- The part of a two-jaw chuck that touches the work. Customers machine it to the work's shape on their own lathe, and replace it when used up.
- Seat: a master jaw 39.96 mm wide, serrated across at 1.5 mm x 60°. Its outer end is at radius 125 mm with the chuck open, and nothing may pass radius 127 in the standard position.
- Heights are from the jaw's underside. A T-nut's neck, 15.97 mm wide, stands 3.4 mm up into the jaw. Its M12 threads lie 30 and 60 mm from the outer end; the floor beneath the nut is at -20.6 mm.
- Screws: M12 x 30 socket heads, 18 mm across.
- Work: 40 to 90 mm across, gripped with 45 kN at mid stroke. Each jaw travels 4.4 mm inward.
- Height: up to 58 mm. Speed: 4,000 rpm.
- 1,000 a year.

Customers must cut this jaw with ordinary tools, so it is C45 left unhardened, milled from flat bar in two set-ups.

The blank is 110 x 40 x 42 mm. From the rim it reaches in to radius 15 mm, so two uncut jaws stand about 26 mm apart at mid stroke and a 40 mm workpiece still has metal to cut. At 90 mm across, 8 mm remains between the work and the nearer counterbore. A taller blank would weigh more and tilt harder under grip.

The underside has a 16 x 5 mm groove over the nut's neck. Its teeth have sharp roots, which suit a pointed cutter, and flat crests, so that the flanks bear.

Counterbores 19 mm across and 27 mm deep leave 10 mm between the screw heads and the groove. The M12 x 30 screws then engage about 18 mm of thread and stop 5.6 mm above the slot's floor.

The model, in CadQuery:

```python
"""Soft jaw."""

from math import ceil, radians, tan
import cadquery as cq

EDGE = 0.5
SLOT_W, PITCH, TOOTH_H = 16, 1.5, 1.05  # jaw 10 in: slot 16, serration 1.5 x 60 deg
FLANK = TOOTH_H * tan(radians(30))  # half a groove's width
SOFT_L, SOFT_W, SOFT_H, SOFT_GROOVE = 110, 40, 42, 5
SCREW_PITCH = 30
SCREW_FROM_END = 30
JAW_CBORE = 19
JAW_HOLE = 13
JAW_CBORE_DEPTH = 27


def groove_xs(length, first):
    """Roots of a serration, from the jaw's outer end inward."""
    return [-first - i * PITCH for i in range(ceil((length - first + FLANK) / PITCH))]


groove = (
    cq.Workplane("XZ")
    .polyline([(FLANK, 0), (0, TOOTH_H), (-FLANK, 0)])
    .close()
    .extrude(SOFT_W, both=True)
)
serration = (
    cq.Workplane("XY")
    .pushPoints([(x, 0) for x in groove_xs(SOFT_L, 0)])
    .eachpoint(lambda loc: groove.val().moved(loc))
)
slot = cq.Workplane("XY").box(
    2 * SOFT_L, SLOT_W, SOFT_GROOVE, centered=(True, True, False)
)

result = (
    cq.Workplane("XY")
    .box(SOFT_L, SOFT_W, SOFT_H, centered=(True, True, False))
    .translate((-SOFT_L / 2, 0, 0))
    .faces(">Z")
    .edges()
    .chamfer(EDGE)
    .cut(slot)
    .cut(serration)
    .faces(">Z")
    .workplane(origin=(0, 0, SOFT_H))
    .pushPoints([(-SCREW_FROM_END - i * SCREW_PITCH, 0) for i in (0, 1)])
    .cboreHole(JAW_HOLE, JAW_CBORE, JAW_CBORE_DEPTH)
    .faces(">Z")
    .edges("%CIRCLE")
    .chamfer(EDGE)
)
```
